Ankle torque of up to 79 N m has to get from an exoskeleton's outer side into the wearer's sole, and this part does it. It lies on a 22 mm sandal sole, under the insole, and a 70 kg wearer stands on it. Measure x ahead of the ankle axis, y from the foot's middle and heights from the sole. The outer drive plate's face is at y = -57.25 mm, with two 8 mm pins at x = -1 and 31 mm, 33 mm up, which bring all the torque. An undriven hinge plate is at y = +57.25 mm, with M5 screws at the same places. The heel between them needs 100 mm of width. At push-off the force acts about 130 mm ahead. Hinge rings above leave 49 mm of height, and the sole can take screws. Ten a year.

The torque arrives on one side only, so the plate is uneven on purpose. The outer arm is 48 mm wide and 7 mm thick, and twists at about 111 MPa under 79 N m. At the inner arm's 16 mm it would see some 400 MPa in shear, more than 7075-T6 stands.

At ten a year I mill it from a block, flanges and all, with no weld or bend at the loaded corner. That corner has a 10 mm fillet. The flanges are 3 mm thick, with 108.5 mm between them. Each pin brings 79 / 0.032 = 2,470 N, about 103 MPa on its reamed hole.

A tongue, 44 mm wide, reaches 135 mm ahead. Push-off gives 79 / 0.13 = 608 N there, and about 180 MPa where its pocket begins. The pockets open downward and leave a 1 mm skin, so the foot stands on a closed face. Two countersunk screws and glue hold the plate to the sole.

The part in FreeCAD (millimetres):

```python
"""Foot plate. z = 0 lies on the sole. Its pockets open downward, so the foot stands on a closed face."""

import math
import FreeCAD as App
import Part
from FreeCAD import Vector

CLEAR = {2.5: 2.9, 3: 3.4, 4: 4.5, 5: 5.5, 8: 8.4}


def polar(radius, angle):
    return Vector(radius * math.cos(math.radians(angle)), radius * math.sin(math.radians(angle)), 0)


PLATE_T, FORK_HALF, RING_GAP = 2.5, 22, 1.5
ANKLE_INNER_Y = 143
STIRRUP_OUT, STIRRUP_IN = FORK_HALF + PLATE_T, ANKLE_INNER_Y - RING_GAP - PLATE_T
FOOT_HALF = (STIRRUP_IN - STIRRUP_OUT) / 2
SOLE_T = 22
FOOT_PLATE_T, FOOT_SKIN, FLANGE_T, FOOT_FILLET = 7, 1, 3, 10  # the plate lies on the sole, under the insole
FLANGE_X, FLANGE_L, FLANGE_TOP, FLANGE_R, HEEL_SCREW_Z, HEEL_SCREW_STEP = 15, 48, 63, 5, 55, 32
HEEL_SCREW_XS = (FLANGE_X - HEEL_SCREW_STEP / 2, FLANGE_X + HEEL_SCREW_STEP / 2)
TONGUE_BACK, TONGUE_FRONT, TONGUE_W, TONGUE_R, ROOT_FILLET, ARM_W, ARM_FILLET = -31, 135, 44, 12, 20, 16, 8.5
SOLE_SCREWS = [(-24, 0), (30, 10)]
SOLE_SCREW_HEAD = 8
TOE_POCKET, HEEL_POCKET = [((52, 0), 7), ((115, 0), 17)], [((-4, 2), 13), ((12, 8), 7)]
HEEL_PIN_D = 8
UP = Vector(0, 0, 1)
DOWN = Vector(0, 0, -1)
IN = Vector(0, 1, 0)
OUT = Vector(0, -1, 0)


def level(points, z):
    return [Vector(x, y, z) for x, y in points]


def holes(mouths, way, d, depth):
    return [Part.makeCylinder(d / 2, depth, mouth, way) for mouth in mouths]


def countersinks(mouths, way, d, depth):
    return [Part.makeCone(d / 2, d / 2 - depth, depth, mouth, way) for mouth in mouths]


def hull(*rounds):
    """The outline stretched round circles (centre, radius) that follow each other anticlockwise."""
    spans = []
    for (a, ra), (b, rb) in zip(rounds, rounds[1:] + rounds[:1]):
        angle = math.degrees(math.atan2(b[1] - a[1], b[0] - a[0]) - math.acos((ra - rb) / math.dist(a, b)))
        spans.append((Vector(*a) + polar(ra, angle), Vector(*b) + polar(rb, angle), angle))
    edges = []
    for (start, end, angle), (following, _, onward), (centre, r) in zip(spans, spans[1:] + spans[:1], rounds[1:] + rounds[:1]):
        middle = Vector(*centre) + polar(r, angle + (onward - angle) % 360 / 2)
        edges.append(Part.LineSegment(start, end).toShape())
        edges.append(Part.Arc(end, middle, following).toShape())
    return Part.Face(Part.Wire(edges))


def rounded_outline(corners):
    """The outline through square corners (x, y, radius); radius 0 leaves a corner sharp."""
    points = [Vector(x, y, 0) for x, y, _ in corners]
    bends = []
    for before, point, after, (_, _, r) in zip(points[-1:] + points[:-1], points, points[1:] + points[:1], corners):
        back = (before - point).normalize()
        ahead = (after - point).normalize()
        middle = point + (back + ahead) * (r * (1 - math.sqrt(0.5)))
        bends.append((point + back * r, middle, point + ahead * r, r))
    edges = []
    for (start, middle, end, r), (following, _, _, _) in zip(bends, bends[1:] + bends[:1]):
        if r > 0:
            edges.append(Part.Arc(start, middle, end).toShape())
        edges.append(Part.LineSegment(end, following).toShape())
    return Part.Face(Part.Wire(edges))


def foot_plate_outline():
    """Tongue and arms; the wide outer arm carries the ankle's torque."""
    side = TONGUE_W / 2
    flange_back, flange_front = FLANGE_X - FLANGE_L / 2, FLANGE_X + FLANGE_L / 2
    arm_back, arm_front = FLANGE_X - ARM_W / 2, FLANGE_X + ARM_W / 2
    return rounded_outline([
        (TONGUE_BACK, -side, TONGUE_R),
        (flange_back, -side, ARM_FILLET),
        (flange_back, -FOOT_HALF, 0),
        (flange_front, -FOOT_HALF, 0),
        (flange_front, -side, ROOT_FILLET),
        (TONGUE_FRONT, -side, TONGUE_R),
        (TONGUE_FRONT, side, TONGUE_R),
        (arm_front, side, ARM_FILLET),
        (arm_front, FOOT_HALF - FLANGE_T, ARM_FILLET),
        (flange_front, FOOT_HALF - FLANGE_T, 0),
        (flange_front, FOOT_HALF, 0),
        (flange_back, FOOT_HALF, 0),
        (flange_back, FOOT_HALF - FLANGE_T, 0),
        (arm_back, FOOT_HALF - FLANGE_T, ARM_FILLET),
        (arm_back, side, ARM_FILLET),
        (TONGUE_BACK, side, TONGUE_R),
    ])


FLANGE_H = FLANGE_TOP - SOLE_T


def flange_mouths(side):
    return [Vector(x, side * FOOT_HALF, HEEL_SCREW_Z - SOLE_T) for x in HEEL_SCREW_XS]


between = FOOT_HALF - FLANGE_T
part = foot_plate_outline().extrude(UP * FLANGE_H)

reach = TONGUE_FRONT + 1
channel = Part.makeBox(2 * reach, 2 * between, FLANGE_H, Vector(-reach, -between, FOOT_PLATE_T))
root = Vector(0, -between, FOOT_PLATE_T)
channel = channel.makeFillet(FOOT_FILLET, [e for e in channel.Edges if e.CenterOfMass.distanceToPoint(root) < 0.01])
part = part.cut(channel).removeSplitter()

flange_corners = [e for e in part.Edges
                  if abs(e.CenterOfMass.z - FLANGE_H) < 0.01 and abs(e.Length - FLANGE_T) < 0.01]
part = part.makeFillet(FLANGE_R, flange_corners)

for pocket in (TOE_POCKET, HEEL_POCKET):
    part = part.cut(hull(*pocket).extrude(UP * (FOOT_PLATE_T - FOOT_SKIN)))
part = part.cut(holes(flange_mouths(-1), IN, HEEL_PIN_D, FLANGE_T))
part = part.cut(holes(flange_mouths(1), OUT, CLEAR[5], FLANGE_T))
part = part.cut(holes(level(SOLE_SCREWS, 0), UP, CLEAR[4], FOOT_PLATE_T))
part = part.cut(countersinks(level(SOLE_SCREWS, FOOT_PLATE_T), DOWN, SOLE_SCREW_HEAD, (SOLE_SCREW_HEAD - CLEAR[4]) / 2))

result = part.removeSplitter()
Part.show(result)
```
